Electronics in a patrol robot's body stand on this part, 30 a year, in damp air. With x to the left and y to the rear, M5 pillars carry it at (±95, ±115), and M5 posts at (±122, ±115) bring 20 kg from above. M4 screws hold a computer (±60; −241, −39), three converters (0, ±58; 49, 161), two small units (100, −104; −25, 35), a sounder (0; 249, 301), a bracket (±42; −282) and the body shell (±115; ±270), whose floor lies 8 mm below. Two 60 mm fans at (±62, 275), with screws at ±(25, 25) from their middles, and the sounder need openings downward. A 50 mm square scanner hangs through at (0, −292); cables rise through 90 × 60 mm at (0, 4). The shell leaves 295 × 674 mm with 30 mm corners, centred on (0, −6).

Everything here is a hole pattern in one plane, so the part is a flat sheet, laser-cut, with the M4 threads drilled and tapped afterwards. 5052 aluminium stands damp air bare.

The posts stand 27 mm outside the pillars, so the plate works in bending there. 20 kg makes 49 N a post and 1.3 N m; over some 60 mm of width, 4 mm of sheet sees about 8 MPa. That leaves plenty for bumps, and 4 mm also gives the fans' and bracket's screws a full thread.

The other units' screws get 5.4 mm holes for pressed-in nuts, so they can be undone from above with the shell in place. Four 7.1 mm holes take standoffs that reach down to the shell's floor.

Openings are 56 mm for each fan, 30 mm for the sounder, 54 mm square for the scanner and 90 × 64 mm for cables; another, 120 mm square, lies under the computer. The outline, 280 × 648 mm, clears the shell by 7.5 mm at the sides.

CAD program (CadQuery, mm):

```python
"""Floor plate. x and y are the brief's; z is the height above the ground, so the underside lies at z = 439."""

import cadquery as cq

CLEAR = {3: 3.4, 4: 4.5, 5: 5.5, 6: 6.6, 8: 9.0}  # ISO 273, medium
CLINCH_HOLE = {4: 5.4, 6: 8.7}
STANDOFF_HOLE = {3: 4.2, 4: 7.1}
SIDES = (-1, 1)
PILLAR_X, PILLAR_Y = 95, 115
BODY_Y = -6
BODY_Z0 = 428
SHELL_T = 3
SCANNER_Y = -292
BELLY_SCREWS = [(a * 115, y) for a in SIDES for y in (-270, 270)]
FLOOR_T, FLOOR_Z0, FLOOR, FLOOR_R = 4, BODY_Z0 + SHELL_T + 8, (280, 648), 30
LOWER_POSTS = [(a * 122, b * PILLAR_Y) for a in SIDES for b in SIDES]
FAN, FAN_PITCH, FAN_X, FAN_Y = 60, 50, 62, 275
FLOOR_LEADS = ((0, 4), (90, 64))
EAR_L = 12
COMPUTER = ((0, -140), (160, 190, 76), (-60, 60))
CONVERTERS = [((x, 105), (54, 100, 32), (0,)) for x in (-58, 0, 58)]
IMU = ((100, 5), (40, 48, 24), (0,))
USB_HUB = ((-104, 5), (40, 48, 24), (0,))
SOUNDER = ((0, FAN_Y), (48, 40, 30), (0,))
SENSOR_FEET = [(-42, -282), (42, -282)]


def unit_screws(*units):
    return [(x + dx, y + s * (size[1] + EAR_L) / 2) for (x, y), size, across in units for dx in across for s in SIDES]


FLOOR_UNITS = [COMPUTER, *CONVERTERS, IMU, USB_HUB, SOUNDER]
FAN_SCREWS = [(a * FAN_X + s * FAN_PITCH / 2, FAN_Y + s * FAN_PITCH / 2) for a in SIDES for s in SIDES]
PILLARS = [(a * PILLAR_X, b * PILLAR_Y) for a in SIDES for b in SIDES]


def rounded_plate(place, size, radius):
    """A plate of the floor's thickness and height, with rounded corners."""
    return cq.Workplane("XY", origin=(*place, FLOOR_Z0)).rect(*size).extrude(FLOOR_T).edges("|Z").fillet(radius)


plate = rounded_plate((0, BODY_Y), FLOOR, FLOOR_R)
for place, size in (FLOOR_LEADS, ((0, SCANNER_Y), (54, 54)), (COMPUTER[0], (120, 120))):
    plate = plate.cut(rounded_plate(place, size, 4))

top = cq.Workplane("XY", origin=(0, 0, FLOOR_Z0 + FLOOR_T))
for d, places in (
    (CLEAR[5], [*PILLARS, *LOWER_POSTS]),
    (CLINCH_HOLE[4], unit_screws(*FLOOR_UNITS)),
    (STANDOFF_HOLE[4], BELLY_SCREWS),
    (4, [*FAN_SCREWS, *SENSOR_FEET]),
    (FAN - 4, [(s * FAN_X, FAN_Y) for s in SIDES]),
    (30, [SOUNDER[0]]),
):
    plate = plate.copyWorkplane(top).pushPoints(places).hole(d)

result = plate
```
